This plate carries a vibrating parts tray; 200 a year. Datum: its centre.

- Below: flat steel, M6 threads at (±217.5, ±87), open within ±160 x ±90.
- Four voice coils at (±175, ±80): 6 mm spigot, 3 long; two M4 threads at y ±10 from each coil's centre, facing down. A 44 mm spring stands round each; its leads leave underneath, inward.
- Guide posts at (165, 50) and (−165, −50): two M4 threads each, 10 apart along x, facing down.
- 6 mm setting pins at (±185, ±40).
- M4 studs or screws from above: stops (±175, ±111), end plates (±217.5, ±107).
- M3 studs: lamp board (±132, 0 and ±97), (0, ±97); driver board (0 and 110, ±40).
- Side covers on the long edges, 240 apart: M4 at x ±61 and ±182, 6 mm above the steel.

The coils have 1.5 mm air gaps and push 58 N together, up to 100 Hz.

The coils' air gaps decide this part. Their centres and the setting pins need true, reamed 6 mm holes, so it is a milled plate, with holes and threads made in a jig. 6061 is quick to cut and stays bare.

It measures 452 x 240 x 12 mm. The thickness comes from the fixings. Coils and guide posts are screwed from below, and their M4 heads must sink 4.5 mm so that the plate lies flat on the steel; 7.5 mm stays under each head. The same 12 mm gives the side covers' M4 threads room in the edge, at half height and 9 mm deep.

The coil leads can't cross under a seated spring. Each gets a slot through the plate, 9 mm wide, from 8 to 44 mm inward of the coil's centre, so it starts inside the spring and ends well outside it.

Stops, end plates and both boards screw into plain through threads.

The model, in FreeCAD:

```python
"""Feeder base. x and y start at the plate's centre, z at the underside of the 10 mm steel below it, so the plate lies from z = 10 to 22."""

import math
import FreeCAD as App
import Part
from FreeCAD import Vector


def pairs(x, *ys):
    """Places left and right of the middle."""
    return [(side * x, y) for y in ys for side in (-1, 1)]


def shifted(points, x, y):
    return [(p[0] + x, p[1] + y) for p in points]


PITCH = {2.5: 0.45, 3: 0.5, 4: 0.7, 5: 0.8, 6: 1}  # ISO 261 coarse threads
CLEAR = {2.5: 2.9, 3: 3.4, 4: 4.5, 5: 5.5, 6: 6.6}  # ISO 273 medium clearance holes
LEAD_IN = 0.5
PLATE_T = 10
FEEDER_L = 452
FEEDER_W = 240
FEEDER_BASE_TOP = 22
FEEDER_SCREWS, FOOT_SCREWS = pairs(217.5, -87, 87), pairs(217.5, -107, 107)
COVER_BASE_SCREWS = [*pairs(61, 16), *pairs(182, 16)]
COIL_X = 175
COIL_Y = 80
COIL_SPIGOT = 6
COIL_SCREWS, LEAD_SLOT = [(0, -10), (0, 10)], (8, 44, 9)  # the leads pass under the spring in a slot: from, to, width
GUIDE_X = COIL_X - 10
GUIDE_SPAN = 100
GUIDE_SCREWS = pairs(5, 0)
SETTING_HOLES = [(10, -40), (10, 40)]  # at each end two pins, through this plate and the bar above that carries the coils' moving halves, keep these centred while the tray's guide is screwed tight
STOP_Y = 111
LED_HOLES = [*pairs(132, -97, 0, 97), (0, -97), (0, 97)]
DRIVER_AT = (55, 0)
DRIVER_HOLES = pairs(55, -40, 40)


def block(x0, x1, y0, y1, z0, z1, r):
    """A box with rounded upright edges."""
    box = Part.makeBox(x1 - x0, y1 - y0, z1 - z0, Vector(x0, y0, z0))
    return box.makeFillet(r, [e for e in box.Edges if e.BoundBox.ZLength > (z1 - z0) / 2])


def holes(part, points, d, z, depth):
    """Holes that go down from z; a negative depth goes up."""
    direction = Vector(0, 0, -math.copysign(1, depth))
    return part.cut([Part.makeCylinder(d / 2, abs(depth), Vector(x, y, z), direction) for x, y in points])


def tapped(part, points, d, y, depth):
    """Blind threads from the edge at y toward the middle, with the tap drill three pitches deeper."""
    direction = Vector(0, -math.copysign(1, y), 0)
    for diameter, length in ((d, depth), (d - PITCH[d], depth + 3 * PITCH[d])):
        part = part.cut([Part.makeCylinder(diameter / 2, length, Vector(x, y, z), direction) for x, z in points])
    return part


def lead_ins(part, points, d, z, width):
    """Chamfers at the mouths of holes that go down from z."""
    return part.cut([Part.makeCone(d / 2, d / 2 + width, width, Vector(x, y, z - width)) for x, y in points])


def at_both_ends(points):
    """The same places at the feeder's right and left end."""
    return points + [(-x, -y) for x, y in points]


COILS_AT = pairs(COIL_X, -COIL_Y, COIL_Y)
FIELD_SCREWS = [q for at in COILS_AT for q in shifted(COIL_SCREWS, *at)]
STANDOFF_HOLES = LED_HOLES + shifted(DRIVER_HOLES, *DRIVER_AT)
TRAY_STOPS, BASE_SETTING_HOLES = pairs(COIL_X, -STOP_Y, STOP_Y), at_both_ends(shifted(SETTING_HOLES, COIL_X, 0))
BASE_POST_SCREWS = at_both_ends(shifted(GUIDE_SCREWS, GUIDE_X, GUIDE_SPAN / 2))
LEAD_SLOTS = [(*sorted(x - math.copysign(r, x) for r in LEAD_SLOT[:2]), y - LEAD_SLOT[2] / 2, y + LEAD_SLOT[2] / 2) for x, y in COILS_AT]
SINK4_D, SINK4_DEEP, SIDE_THREAD = 8, 4.5, 9  # counterbore for M4; depth of the threads in edges


def make_feeder_base():
    t, top = FEEDER_BASE_TOP - PLATE_T, FEEDER_BASE_TOP
    p = block(-FEEDER_L / 2, FEEDER_L / 2, -FEEDER_W / 2, FEEDER_W / 2, PLATE_T, FEEDER_BASE_TOP, 5)
    p = holes(p, FEEDER_SCREWS, CLEAR[6], top, t)
    p = holes(p, FOOT_SCREWS + TRAY_STOPS, 4, top, t)
    p = holes(p, STANDOFF_HOLES, 3, top, t)
    p = holes(p, FIELD_SCREWS + BASE_POST_SCREWS, CLEAR[4], top, t)
    p = holes(p, FIELD_SCREWS + BASE_POST_SCREWS, SINK4_D, PLATE_T, -SINK4_DEEP)
    p = holes(p, COILS_AT + BASE_SETTING_HOLES, COIL_SPIGOT, top, t)
    p = lead_ins(p, COILS_AT + BASE_SETTING_HOLES, COIL_SPIGOT, top, LEAD_IN)
    p = p.cut([block(*slot, PLATE_T, FEEDER_BASE_TOP, 4) for slot in LEAD_SLOTS])
    for side in (-1, 1):
        p = tapped(p, COVER_BASE_SCREWS, 4, side * FEEDER_W / 2, SIDE_THREAD)
    return p


result = make_feeder_base()
Part.show(result)
```
